Please design the rim that joins a drive wheel's tyre to its hub on a warehouse robot. Measure everything from the hub's flange face, outward positive.

The hub has a 100 mm spigot, 42 mm long, and a flange 140 mm across with eight M6 threads on a 122 mm circle, the first at 22.5 degrees. The tyre is bonded polyurethane, 180 mm outside and 8 mm thick, and runs from -8 to +44 mm. A plastic cap sits on your outer face at +43 mm. It is held by four M3 screws at radius 70.5 mm, at 30, 120, 210 and 300 degrees.

The wheel carries up to 3.5 kN and 128 N m on dusty concrete. We need 3,000 a year.

Hub, tyre and cap set the diameters, so what remains is how the rim sits and how it is clamped. It is round all over, so I turn it from 6061-T6 and drill it in a second step.

The outside is 164 mm, a plain cylinder for the tyre to bond to. The bore fits the spigot, which carries the 3.5 kN, so the screws only clamp. A recess 142 mm across and 8 mm deep in the back takes the hub's flange and brings the tyre in over it.

Eight M6 screws pass through 26 mm of metal. Their counterbores are 17 mm deep, so the heads lie well below the cap. At peak torque each screw position passes 128/(8 x 0.061) = 262 N, which friction under the clamped face can hold.

The four M3 threads are 8 mm deep and lie outside the counterbores, with about 6 mm of metal between.

The model, in CadQuery:

```python
"""Wheel rim. Z points outward; z = 0 is the rim's back face, and the hub's flange face is at z = 8."""

from math import cos, radians, sin, tan
import cadquery as cq

WHEEL_R = 90
TREAD = 8
RIM_W = 51
CAP_HOLE_R = 70.5
CAP_SCREWS = (30, 120, 210, 300)
DRUM_D = 100
DRUM_FLANGE_D = 140
RIM_RECESS = 8
RIM_PCD, RIM_SCREWS, RIM_GRIP = 122, 8, 26


def slope(angle):
    return tan(radians(angle))


def polar(radius, angle):
    return radius * cos(radians(angle)), radius * sin(radians(angle))


def circle_of(diameter, count, first=0):
    return [polar(diameter / 2, first + 360 * k / count) for k in range(count)]


def turned(profile):
    """A solid of revolution about Z from (radius, z) points."""
    return cq.Workplane("XZ").polyline(profile).close().revolve(360, (0, 0), (0, 1))


M5_CLEAR = 5.5
PITCH = {3: 0.5, 4: 0.7, 5: 0.8, 6: 1, 8: 1.25, 10: 1.5, 12: 1.75, 16: 2}
TAP_DRILL = {3: 2.5, 4: 3.3, 5: 4.2, 6: 5, 8: 6.8, 10: 8.5, 12: 10.2, 16: 14}
CLEAR = {3: 3.4, 4: 4.5, 5: M5_CLEAR, 6: 6.6, 8: 9, 10: 11}
LEAD_IN = 0.5


def drill_depth(size, depth):
    """How deep the tap drill's full diameter goes under a blind thread."""
    return depth + 3 * PITCH[size]


def tapped(size, depth):
    """A blind thread from z = 0 down, and the core hole under it."""
    core, floor = TAP_DRILL[size] / 2, drill_depth(size, depth)
    return turned([(0, 1), (size / 2, 1), (size / 2, -depth), (core, -depth), (core, -floor), (0, -floor - core / slope(70))])


RIM_R = WHEEL_R - TREAD
RIM_SCREW_PLACES = circle_of(RIM_PCD, RIM_SCREWS, 22.5)
CAP_SCREW_PLACES = [polar(CAP_HOLE_R, angle) for angle in CAP_SCREWS]


def make_wheel_rim():
    seat, recess = DRUM_D / 2, DRUM_FLANGE_D / 2 + 1
    rim = (
        turned([(recess, 0), (RIM_R, 0), (RIM_R, RIM_W), (seat + LEAD_IN, RIM_W), (seat, RIM_W - LEAD_IN), (seat, RIM_RECESS + 1), (seat + 1, RIM_RECESS), (recess, RIM_RECESS)])
        .faces(">Z")
        .workplane(origin=(0, 0, RIM_W))
        .pushPoints(RIM_SCREW_PLACES)
        .cboreHole(CLEAR[6], 11, RIM_W - RIM_RECESS - RIM_GRIP)
    )
    thread = tapped(3, 8)
    for x, y in CAP_SCREW_PLACES:
        rim = rim.cut(thread.translate((x, y, RIM_W)))
    return rim


result = make_wheel_rim()
```
